- Holds a gearmotor inside an arm joint of a robot, supports the tail of the joint's pinion, and takes the pinion's thrust toward the motor, up to 2.7 kN.
- Datum: the gearmotor's front face; distances toward the pinion.
- Gearmotor: 26 across, pilot 13 x 1.5, four M2.5 threads on a 21 circle, shaft 6.
- Housing neck: bore 28, wall 3.3, closed outside by a tube. At 10 from the datum it has a hole for an M4 screw at 0 degrees, and 6 mm holes at 90 and 180 degrees.
- Pinion: tail journal 10 across, ending 5 from the datum, in a needle bearing 10 x 14 x 10.
- Thrust bearing's shim: 11 x 24, its face at 16.
- Greased and closed in. 300 a year.

Motor, bearing and pinion have to share one axis, so I make this as one turned sleeve of 6061, 27.95 across and 16 long, that slides into the neck.

From the motor's side it has a bore of 13.1 for the pilot, then 11 to clear the journal, then the needle bearing's seat, 10 deep. The far face carries the shim. Four screws go in from that face, with their heads sunk 11 mm deep, so nothing stands in the shim's way. Their counterbores leave about 1 mm to the bearing's seat and to the outside.

An M4 cross screw alone would be a poor stop for 2.7 kN. Two hardened pins of 6 x 8 sit 4.8 deep in the sleeve and reach 3.2 into the neck's wall, where the tube shuts them in. Each carries 1.35 kN, which bears on the neck with 1,350 / (6 x 3.2) = 70 MPa. The M4 thread lies opposite one of them.

The part in CadQuery (millimetres):

```python
"""Small motor flange."""

import cadquery as cq

CLEAR = {2: 2.4, 2.5: 2.9, 3: 3.4, 4: 4.5, 5: 5.5, 8: 8.4}  # ISO 273
HEAD = {2: 3.8, 2.5: 4.5, 3: 5.5, 4: 7, 5: 8.5, 8: 13}  # ISO 4762
LEAD = 0.5  # lead-in chamfers
SLIP = 0.05
PIN_FIT = 0.02
SEAT = {d: d - (0.01 if d < 30 else 0.02) for d in (14, 16, 19, 23, 24, 26, 27, 28, 36, 37, 42, 58)}  # ISO 286 N7, for the outer rings of bearings
SHIM_T = 0.5
MEDIUM_MOTOR = dict(pilot=13, pcd=21, m=2.5)
TUBE_WALL = 1.5
DOG = (6, 8)
SMALL = dict(tube=38, cross_x=53.5,
             needles=(10, 14, 10), needles_x=24.5, thrust=(10, 24, 4.75), thrust_collar=2.5, tail=(10, 14, 10),
             flange=28, flange_l=16)
j, g = SMALL, MEDIUM_MOTOR

# along the pinion: needle bearing, shim, thrust bearing, collar, thrust bearing, shim, and the motor's flange with the tail bearing
flange_x = j["needles_x"] + j["needles"][2] + SHIM_T + 2 * j["thrust"][2] + j["thrust_collar"] + SHIM_T
motor_x = flange_x + j["flange_l"]
dog_r = j["tube"] / 2 - TUBE_WALL - 0.3

fit, (d, cup, width), length = j["flange"] - SLIP, j["tail"], j["flange_l"]
r, pilot_r, seat_r, bore_r = fit / 2, (g["pilot"] + 0.1) / 2, SEAT[cup] / 2, (d + 1) / 2
flange = (
    cq.Workplane("XZ")
    .polyline([
        (pilot_r, 0), (r, 0),
        (r, length - LEAD), (r - LEAD, length),
        (seat_r + 0.3, length), (seat_r, length - 0.3),
        (seat_r, length - width), (bore_r, length - width),
        (bore_r, 2), (pilot_r, 2),
    ])
    .close()
    .revolve(360, (0, 0, 0), (0, 1, 0))
)

# motor screws
flange = (
    flange.faces(">Z").workplane(origin=(0, 0, length))
    .polarArray(g["pcd"] / 2, 45, 360, 4)
    .cboreHole(CLEAR[g["m"]], HEAD[g["m"]] + 0.5, length - 5)
)

# cross screw on +x, dogs on -x and +y
edge, z = j["flange"] / 2, motor_x - j["cross_x"]
dog_d, dog_depth = DOG[0] + PIN_FIT, edge - dog_r + DOG[1]
flange = (
    flange
    .cut(cq.Workplane("YZ", origin=(0, 0, z)).circle(4 / 2).extrude(edge))
    .cut(cq.Workplane("YZ", origin=(-edge, 0, z)).circle(dog_d / 2).extrude(dog_depth))
    .cut(cq.Workplane("XZ", origin=(0, edge, z)).circle(dog_d / 2).extrude(dog_depth))
)

result = flange
```
